- Short upright in the front of a drawer. One leg of a bow handle is fixed to it.
- It stands between the drawer's lower and upper front rails, which are 16 mm square and 93 mm apart, and lies flush with them front and rear.
- The handle's leg is 8 mm round rod with a flat end and an M4 thread 7.5 mm deep. It sits on the post's front face, 46.5 mm above the lower rail.
- The screw must go in from inside the drawer, and nothing may stand out there to catch the contents.
- The drawer takes a pull of up to 45 N, shared by two posts.
- Used outdoors. 20,000 needed a year.

A hollow post can hide the screw. I use 16 x 16 x 1 mm S235 tube, sawn to 93 mm and welded between the rails.

The front wall has a 4.5 mm hole for the M4 screw, which the 8 mm leg covers. Opposite it, the rear wall has a 9 mm hole, still over 8.8 mm after powder coating, so the 8 mm head of an M4 pan screw passes through and seats inside on the front wall. An M4 x 6 screw then has 5 mm of thread in the handle.

Both holes lie on one axis, so they are drilled in one setting. A pull of 22.5 N over 93 mm stresses the drilled section by only about 3 MPa.

The lower rail shuts the post's end. Without a drain, rain that gets in through the holes could stand up to 42 mm deep and rust the 1 mm wall from inside. So the rear wall has a 4 mm drain hole as well, with its middle 5 mm above the lower rail; any lower, the weld could close it. About 3 mm of water can still stand below the hole until it dries, so a little rust remains possible there. The post must be welded in with its drain at the bottom.

The part in CadQuery (millimetres):

```python
"""Drawer handle post, lying along x: its middle is the origin, its front face looks to +z, and its lower end to -x."""

import cadquery as cq

BIG, SMALL = 20, 16  # the square tubes of the frames
WALL, CORNER = 1, 1.5  # their wall and outside corner radius
WICKER = 1.5  # thickness of the weave
DECK_Z = 730
TOP_Z = 885
HANDLE_SCREW_HOLE = 4.5
HANDLE_ACCESS = 9
DRAIN, DRAIN_UP = 4, 5  # lets rain out of the tube; its middle above the lower rail
DRAWER_PLAY = 2.5  # at each side and over its top glide
GLIDE_T = 4
DRAWER_Z0 = DECK_Z + SMALL / 2 + GLIDE_T + WICKER  # its glides run on the deck's bare side rails
DRAWER_H = TOP_Z - BIG / 2 - DRAWER_PLAY - GLIDE_T - DRAWER_Z0


def tube(size, length):
    """Square tube along x."""
    bore = size - 2 * WALL
    inside = cq.Workplane("XY").box(length, bore, bore).edges("|X").fillet(CORNER - WALL)
    return cq.Workplane("XY").box(length, size, size).edges("|X").fillet(CORNER).cut(inside)


screw_hole = cq.Workplane("XY").circle(HANDLE_SCREW_HOLE / 2).extrude(SMALL / 2)
access_hole = cq.Workplane("XY").circle(HANDLE_ACCESS / 2).extrude(-SMALL / 2)
drain_hole = cq.Workplane("XY").center(DRAIN_UP - (DRAWER_H - 2 * SMALL) / 2, 0).circle(DRAIN / 2).extrude(-SMALL / 2)

result = tube(SMALL, DRAWER_H - 2 * SMALL).cut(screw_hole).cut(access_hole).cut(drain_hole)
```
